A 230 V cabinet heater needs a cover over its five push-button terminals, 20,000 a year. Heights count from the base's underside, depths from its front face.

- Poles: 51 mm wide, 6 to 30 mm high, 16 mm deep. A 50 N wire pull tips one forward, with 50 × 10 / 20 = 25 N at its top.
- Buttons: 10 mm pitch, each 4.3 mm left and 3.4 mm right of centre, 10 to 18.3 mm high. They stand 22 mm out and travel 2.9 mm.
- Wires: from below, 12.75 mm deep.
- Base, 65 mm high: guide ribs at 6 and 63 mm; barbs 73.3 mm across, 9.7 mm high about 34 mm, 6.2 to 8 mm deep; a lead notch 16.5 mm wide, open at the top.
- Heat sink, behind the notch from 61 mm up: 80 mm deep and centred in the base's 85 mm, so its front stands 2.5 mm behind the base's.
- Label: 51.5 × 15.5 mm.

Fingers must not reach live parts, at −40 to +70 °C.

The cover guards the terminals and also holds the poles in place. It is a box of 76 × 61 × 19 mm with 1.8 mm walls, moulded in PA6-GF30 V0, which is stiff and flame-retardant.

- **Depth, 19 mm:** a pressed button ends at 22 − 2.9 = 19.1 mm, so the front doesn't stop the thumb early.
- **Button windows:** 9 × 11 mm, which leaves 0.2 mm beside the button's wider side.
- **Pole stops:** a frame beside and below the windows and a bar at 27 to 28.2 mm stand 0.1 mm in front of the poles. The bar takes the 25 N from a pulled wire.
- **Wire window:** 50 × 12 mm in the underside, closed behind by the poles.
- **Snaps:** a 2 × 10.5 mm slot in each side, where the barbs catch by 0.45 mm. No screws are needed.
- **Tongue:** 16.1 mm wide, it closes the top of the lead notch.

A 0.3 mm recess places the label. Walls have 0.5° of draft; side actions form the slots and the wire window.

CAD program (CadQuery, mm):

```python
"""Terminal cover."""

import cadquery as cq

DRAFT = 0.5  # the mouldings' upright walls lean by this
PLAY = 0.2  # of moulded fits
BASE = 85
BASE_H = 65
NOTCH = 16.5
SNAP_Y, SNAP_Z, SNAP_W, SNAP_H = 6, 34, 2, 10.5
SINK = 80
BOX_W, BOX_D, BOX_Z, BOX_WALL = 76, 19, 4, 1.8
WINDOW_W, WINDOW_H, ENTRY_W, ENTRY_Y = 9, 11, 50, (3.5, 15.5)
WIRING_LABEL, WIRING_LABEL_Z, RECESS = (51.5, 15.5), 34.5, 0.3
POLES, PITCH, POLE_Z = 5, 10, 6
POLE_D = 16
POLE_H = 24
BUTTON_Z = 7.5
POLE_XS = [(k - (POLES - 1) / 2) * PITCH for k in range(POLES)]


def span(plane, u0, u1, v0, v1):
    """A rectangle from u0 to u1 and v0 to v1 on the workplane."""
    return plane.moveTo((u0 + u1) / 2, (v0 + v1) / 2).rect(abs(u1 - u0), abs(v1 - v0))


def rounded(width, height, radius):
    """A rectangle with rounded corners."""
    return cq.Sketch().rect(width, height).vertices().fillet(radius)


middle, height = (BOX_Z + BASE_H) / 2, BASE_H - BOX_Z
back = cq.Workplane("XZ", origin=(0, 0, middle))
cover = (
    back.placeSketch(rounded(BOX_W, height, 1))
    .extrude(BOX_D, taper=DRAFT)
    .faces("<Y")
    .edges()
    .fillet(0.6)
)
cavity = (
    cq.Workplane("XZ", origin=(0, 0, middle))
    .placeSketch(rounded(BOX_W - 2 * BOX_WALL, height - 2 * BOX_WALL, 0.6))
    .extrude(BOX_D - BOX_WALL, taper=DRAFT)
    .faces("<Y")
    .edges()
    .fillet(0.4)
)
cover = cover.cut(cavity)

# tongue that closes the base's notch
tongue = span(
    cq.Workplane("XZ"), PLAY - NOTCH / 2, NOTCH / 2 - PLAY, BASE_H - BOX_WALL, BASE_H
).extrude(SINK / 2 + 2 * PLAY - BASE / 2)
cover = cover.union(tongue)

# button windows, in a frame that keeps the poles in
for low, high in ((BUTTON_Z - WINDOW_H / 2 - 1.2, BUTTON_Z + WINDOW_H / 2), (POLE_H - 3, POLE_H - 1.8)):
    frame = span(
        cq.Workplane("XZ", origin=(0, -POLE_D - PLAY / 2, 0)),
        -ENTRY_W / 2 - 0.7,
        ENTRY_W / 2 + 0.7,
        POLE_Z + low,
        POLE_Z + high,
    ).extrude(BOX_D - BOX_WALL - POLE_D - PLAY / 2)
    cover = cover.union(frame)
windows = (
    cq.Workplane("XZ", origin=(0, -BOX_D, 0))
    .pushPoints([(x, POLE_Z + BUTTON_Z) for x in POLE_XS])
    .rect(WINDOW_W, WINDOW_H)
    .extrude(POLE_D - BOX_D)
)
cover = cover.cut(windows)

label = (
    cq.Workplane("XZ", origin=(0, -BOX_D, WIRING_LABEL_Z))
    .placeSketch(rounded(WIRING_LABEL[0] + 0.8, WIRING_LABEL[1] + 0.8, 1.2))
    .extrude(-RECESS)
)
cover = cover.cut(label)

# window for the field wires
entry = span(
    cq.Workplane("XY", origin=(0, 0, BOX_Z)), -ENTRY_W / 2, ENTRY_W / 2, -ENTRY_Y[0], -ENTRY_Y[1]
).extrude(POLE_Z - BOX_Z)
cover = cover.cut(entry)

# snap slots
slots = span(
    cq.Workplane("YZ"), -SNAP_Y, -SNAP_Y - SNAP_W, SNAP_Z - SNAP_H / 2, SNAP_Z + SNAP_H / 2
).extrude(BOX_W, both=True)
cover = cover.cut(slots)

result = cover
```
